A vacuum gripper's manifold is a length of hollow profile, open at both ends, and each end has to be closed. The end face is 76 mm wide and 71 mm high with R3 corners. Midway across its width lies the vacuum chamber, 18 × 60 mm, 3 mm from the bottom edge and 8 mm from the top. M3 threads, 7.5 mm deep, stand 14 mm either side of the centreline, 5 mm from the top and bottom edges. A rubber gasket goes between and must be squeezed evenly from 1.5 to 1.2 mm. The vacuum reaches 0.8 bar. Two per gripper make 8,000 a year, and they must come off for cleaning.

The vacuum itself pulls the closure on, with 0.08 MPa × 18 × 60 = 86 N, so the screws only have to squeeze the gasket. What counts is stiffness between them, since they stand 61 mm apart in height.

I take a flat plate of 5052 sheet, 3 mm thick. Across the 18 mm chamber the vacuum stresses it by only about 2 MPa, and the thickness is there to keep the gasket's pressure even. With M3 × 10 screws it leaves 10 − 3 − 1.2 = 5.8 mm in the threads.

The plate follows the profile's outline, R3 corners included, so no edge stands out. Four Ø3.4 holes are its only other feature. Laser cutting makes outline and holes in one go and needs no tool. Being symmetrical left to right, the plate fits either end.

CAD program (FreeCAD, mm):

```python
"""Manifold lid. x = 0 is the centreline and y points up: the top edge lies at y = -82, the bottom edge at y = -153. The face at z = 0 lies on the gasket."""

import FreeCAD as App
import Part
from FreeCAD import Vector

CLEAR = {3: 3.4, 4: 4.5, 5: 5.5, 6: 6.6}
BODY_BOTTOM = -82
SCREW_BOSS = 4
MANIFOLD_W = 76
MANIFOLD_BOTTOM = -153
LID = 3
LID_SCREW_X = 14
LID_SCREWS = tuple((side * LID_SCREW_X, z) for side in (-1, 1) for z in (BODY_BOTTOM - SCREW_BOSS - 1, MANIFOLD_BOTTOM + SCREW_BOSS + 1))

sheet = Part.makeBox(MANIFOLD_W, BODY_BOTTOM - MANIFOLD_BOTTOM, LID, Vector(-MANIFOLD_W / 2, MANIFOLD_BOTTOM, 0))
corners = [e for e in sheet.Edges if e.BoundBox.ZLength > LID / 2]
sheet = sheet.makeFillet(3, corners)

holes = [Part.makeCylinder(CLEAR[3] / 2, LID + 2, Vector(x, y, -1)) for x, y in LID_SCREWS]

result = sheet.cut(holes)
Part.show(result)
```
